On a worn hip aid, the left leg's drive arm swings beside the thigh. This part keeps cloth and fingers out of it. Datum: hip axis; x outward from the body's middle, y forward, z up.
- Arm: blade at x 197 to 203; fork at x 203 to 229, 36 wide, 63 to 80 from the axis; the link in it comes to 59.6. Swing: 25° back to 130° forward. Keep 30 mm free behind the fork.
- Arm screw on the axis, head 13.4: reachable.
- Housing face x 204: M3 threads at y/z -20/47, -42/47. Ledge z -44, facing down: M3 thread at x 182, y -68.
- Motor bulge: radius 42.8 about y -60, z 0.
- Gear case: reaches below z -44 inside the housing, at x 218 to 235, up to 53.4 from the axis.
- Close the housing's window, x/y 225/-86, 233/-50, 233/-16, 178/55, 150/-86, below z -44. Follow the underside (z -57 at y -24, -53 at y -86, 5° up inward) and inner face (radius 160 about x 20.5, y -32).
- 300 a year.

The guard has two jobs: a screen beside the blade and a pocket for the fork. One piece does both, and its undercut pocket suits sintered PA12.

The screen is a 1.5 mm plate at x 194.5 to 196. That leaves an 8 mm slot to the housing, with 1 mm free on each side of the 6 mm blade. A rim 6 mm deep and 2 mm thick stiffens the plate. It is cut away round the motor bulge with 0.5 mm to spare.

The pocket fills the window with 0.2 mm of gap and carries on the housing's skin. Its curved roof lies 58.5 mm from the axis, so the fork passes 4.5 mm below it and the link at least 1 mm. Above the roof the pocket is hollow out to 57 mm from the axis, 3.6 mm clear of the gear case. The pocket ends about 34 mm behind the fork at full extension, so a finger isn't pinched there.

Two posts reach the upper threads across the slot. A 14 mm hole on the axis admits the key for the arm's screw.

CAD program (CadQuery, mm):

```python
"""Left arm guard, mirrored from the right one. Here x points to the wearer's right, so the guard lies at minus x; the origin is on the hip axis, in the body's middle."""

import math
import cadquery as cq

CLEAR = {2: 2.2, 2.5: 2.9, 3: 3.4, 4: 4.5, 5: 5.5, 6: 6.6}
WALL = 2
FACE_X, NOSE_R, NOSE_X, HOUSING_LENGTH = 249, 57, 204, 414
PLAN = [(360, 31), (150, 49), (520, 30)]  # radius and angle of each arc
WAIST_CENTRE, WAIST_R = (20.5, -32), 160  # the face toward the wearer
TOP = [(0, NOSE_R), (14, NOSE_R), (110, 63), (180, 69), (266, 76), (330, 77), (424, 77)]
BOTTOM = [(0, -NOSE_R), (24, -NOSE_R), (110, -51), (180, -46), (238, -42), (266, -48), (330, -43), (424, -42)]
TOP_DRAFT = [(0, 1.5), (14, 1.5), (200, 2), (424, 2)]
BOTTOM_DRAFT = [(0, 1.5), (6, 1.5), (26, 5.5), (110, 4), (180, 3.5), (424, 2.5)]
BEVEL_DEPTH = 7
SEAM = 0.2
PULL = 48  # degrees: the housing's shells draw along a line that runs outward and this far back
ARM_RELIEF, GUARD_X, GUARD_R, GUARD_SCREWS = -57, (194.5, 196), 55, [(-20, 47), (-42, 47)]
GUARD_WALL, GUARD_RIM, GUARD_FOOT, POCKET_R, POCKET_END = 1.5, 6, (182, -68), 58.5, -86
MODULE, WHEEL_TEETH, PINION_TEETH = 1.25, 74, 22
OFFSET = MODULE * (WHEEL_TEETH + PINION_TEETH) / 2
MOTOR = (-OFFSET, 0)
BARREL_R = 40
HINGE_X = 222
ORIGIN = [(0, 0)]


def sin(a):
    return math.sin(math.radians(a))


def cos(a):
    return math.cos(math.radians(a))


def tan(a):
    return math.tan(math.radians(a))


def polar(r, a, about=(0, 0)):
    return about[0] + r * cos(a), about[1] + r * sin(a)


def oblong(x0, x1, y0, y1):
    return [(x0, y0), (x1, y0), (x1, y1), (x0, y1)]


def corners_of(corners):
    """Each corner with the ways in and out of it, and its radius."""
    points = [cq.Vector(*c[:2]) for c in corners]
    for k, c in enumerate(corners):
        p = points[k]
        yield p, (p - points[k - 1]).normalized(), (points[(k + 1) % len(points)] - p).normalized(), c[2] if len(c) > 2 else 0


def outline(work, corners):
    """A closed wire through corners (x, y) or (x, y, radius)."""
    end = None
    for p, a, b, r in corners_of(corners):
        half = a.getAngle(b) / 2
        start = p - a * (r * math.tan(half))
        if end is None:
            work = work.moveTo(start.x, start.y)
        elif (start - end).Length > 1e-6:
            work = work.lineTo(start.x, start.y)
        end = p + b * (r * math.tan(half))
        if r:
            mid = p + (b - a).normalized() * (r * (1 / math.cos(half) - 1))
            work = work.threePointArc((mid.x, mid.y), (end.x, end.y))
    return work.close()


def shrunk(corners, by):
    """The same anticlockwise outline, smaller all round."""
    out = []
    for p, a, b, r in corners_of(corners):
        q = p + cq.Vector(-a.y - b.y, a.x + b.x) * (by / (1 + a.dot(b)))
        out.append((q.x, q.y, r and max(r - math.copysign(1, a.cross(b).z) * by, 0.5)))
    return out


def prism(corners, z0, z1, plane="XY"):
    """The outline from z0 to z1."""
    return outline(cq.Workplane(plane).workplane(offset=z0), corners).extrude(z1 - z0)


def rounds(points, d, z0, z1, plane="XY"):
    """Bosses or plain holes, d across."""
    return cq.Workplane(plane).workplane(offset=z0).pushPoints(points).circle(d / 2).extrude(z1 - z0)


def value_at(table, s, column=1):
    """A table's value at s, its corners eased."""
    def straight(t):
        a, b = next(((a, b) for a, b in zip(table, table[1:]) if t <= b[0]), table[-2:])
        return a[column] + (b[column] - a[column]) * (t - a[0]) / (b[0] - a[0])
    return sum(straight(s + k) for k in range(-6, 7)) / 13


def station(s):
    """The housing's cross section at s: x inward from the outer face, y up."""
    x, y, a, left = FACE_X, 0, 0, s
    for r, sweep in PLAN:
        b = a + min(math.degrees(left / r), sweep)
        x, y, left, a = x + r * (cos(b) - cos(a)), y - r * (sin(b) - sin(a)), left - r * math.radians(b - a), b
    return cq.Plane((x, y, 0), (-cos(a), sin(a), 0), (sin(a), cos(a), 0))


def swept(section, start, end, step=9):
    count = round((end - start) / step)
    stations = [start + (end - start) * k / count for k in range(count + 1)]
    return cq.Solid.makeLoft([outline(cq.Workplane(station(s)), section(s)).val() for s in stations])


def heights(s, wall):
    """Bottom and top at s, a wall further in."""
    return [value_at(table, s) + way * wall * math.hypot(1, (value_at(table, s + 4) - value_at(table, s - 4)) / 8 * (s > 0)) for table, way in ((BOTTOM, 1), (TOP, -1))]


def with_nose(section, end):
    upper = [(c[1], -c[0], *c[2:]) for c in section(0) if c[1] > 0]
    half = cq.Workplane(cq.Plane((FACE_X, 0, 0), (0, 0, 1), (0, 1, 0)))
    nose = outline(half, [(0, upper[0][1]), *upper, (0, upper[-1][1])]).revolve(180, (0, 0), (0, -1))
    return cq.Workplane(obj=swept(section, 0, end)).union(nose)


def tray_body(wall=0.0):
    """The housing behind the cover, relieved at the nose for the output arm; with a wall, the room in it."""
    rim = BEVEL_DEPTH + SEAM - bool(wall)

    def section(s):
        low, high = heights(s, wall)
        centre = station(s).toLocalCoords(cq.Vector(*WAIST_CENTRE))
        deep = centre.x - math.sqrt((WAIST_R + wall) ** 2 - centre.z ** 2)
        return [(rim, low), (deep, low + (deep - rim) * tan(value_at(BOTTOM_DRAFT, s)), 5 - wall),
                (deep, high - (deep - rim) * tan(value_at(TOP_DRAFT, s)), 5 - wall), (rim, high)]

    relief = prism(oblong(ARM_RELIEF - wall, 80, -90, 90), NOSE_X + wall - 50, NOSE_X + wall, "YZ")
    return with_nose(section, HOUSING_LENGTH + 9).cut(relief)


POCKET_X = HINGE_X + 11
FORK_WINDOW = [(POCKET_X - 8, POCKET_END), (POCKET_X, -50), (POCKET_X, -16), polar(90, 176 - PULL, (POCKET_X, -16)), (150, POCKET_END)]
FORK_WINDOW_TOP = -44  # the fork clears the guard under it even 4 degrees past its swing


def make_right_arm_guard():
    """The blade runs in an 8 mm slot behind a plate with a rim. The fork swings into a rigid pocket, which shuts the tray's window and ends 30 mm behind the plate"""
    floor, rim = FORK_WINDOW_TOP - GUARD_WALL, GUARD_X[0] - GUARD_RIM
    front = [(-40, floor, 6), (-27, -GUARD_R, 14), (GUARD_R, -GUARD_R, GUARD_R), (GUARD_R, GUARD_R, GUARD_R)]
    plate, within = ([(rear, floor, 0), *front, (rear, GUARD_R, 0)] for rear in (ARM_RELIEF + 0.5, ARM_RELIEF - 5))
    room = (
        prism([(POCKET_END, -70), (0, -70), (0, floor), (POCKET_END + 12, floor, 10), (POCKET_END, floor - 8)], 140, POCKET_X, "YZ")
        .intersect(prism(shrunk(FORK_WINDOW, SEAM + GUARD_WALL), -70, 0))
        .cut(rounds(ORIGIN, 2 * POCKET_R, 140, FACE_X, "YZ"))
    )
    pocket = (
        tray_body()
        .intersect(prism(shrunk(FORK_WINDOW, SEAM), -70, FORK_WINDOW_TOP))
        .cut(prism([(POCKET_END + 1.5, floor - 2), (POCKET_END + 6, floor - 2), (POCKET_END + 11.3, FORK_WINDOW_TOP), (POCKET_END + 1.5, FORK_WINDOW_TOP)], 196, POCKET_X - 10, "YZ"))
        .cut(room)
        .cut(tray_body(WALL).intersect(rounds(ORIGIN, 2 * (POCKET_R - GUARD_WALL), NOSE_X, FACE_X, "YZ")))
    )
    return (
        prism(plate, rim, GUARD_X[1], "YZ")
        .cut(prism(shrunk(within, 2), rim, GUARD_X[0], "YZ"))
        .union(prism(oblong(ARM_RELIEF + 0.5, GUARD_SCREWS[0][0], 50, 50 + GUARD_WALL), GUARD_X[1], NOSE_X, "YZ"))
        .union(rounds(GUARD_SCREWS, 9.4, GUARD_X[1], NOSE_X, "YZ"))
        .cut(rounds([MOTOR], 2 * (BARREL_R + WALL + 1.3), rim, GUARD_X[1], "YZ"))
        .union(pocket)
        .union(prism([(GUARD_FOOT[0] - 2, ARM_RELIEF - 2), (GUARD_X[1], ARM_RELIEF - 2), (GUARD_X[1], -42), (rim, -42)], floor, FORK_WINDOW_TOP))
        .cut(rounds(GUARD_SCREWS, CLEAR[3], GUARD_X[0], NOSE_X, "YZ"))
        .cut(rounds(GUARD_SCREWS, 6.2, GUARD_X[0], NOSE_X - 8, "YZ"))
        .cut(rounds([GUARD_FOOT], CLEAR[3], floor, FORK_WINDOW_TOP))
        .cut(rounds(ORIGIN, 14, *GUARD_X, "YZ"))  # and for the arm's screw, over its round hub
    )


right = make_right_arm_guard()

result = right.mirror("YZ")
```
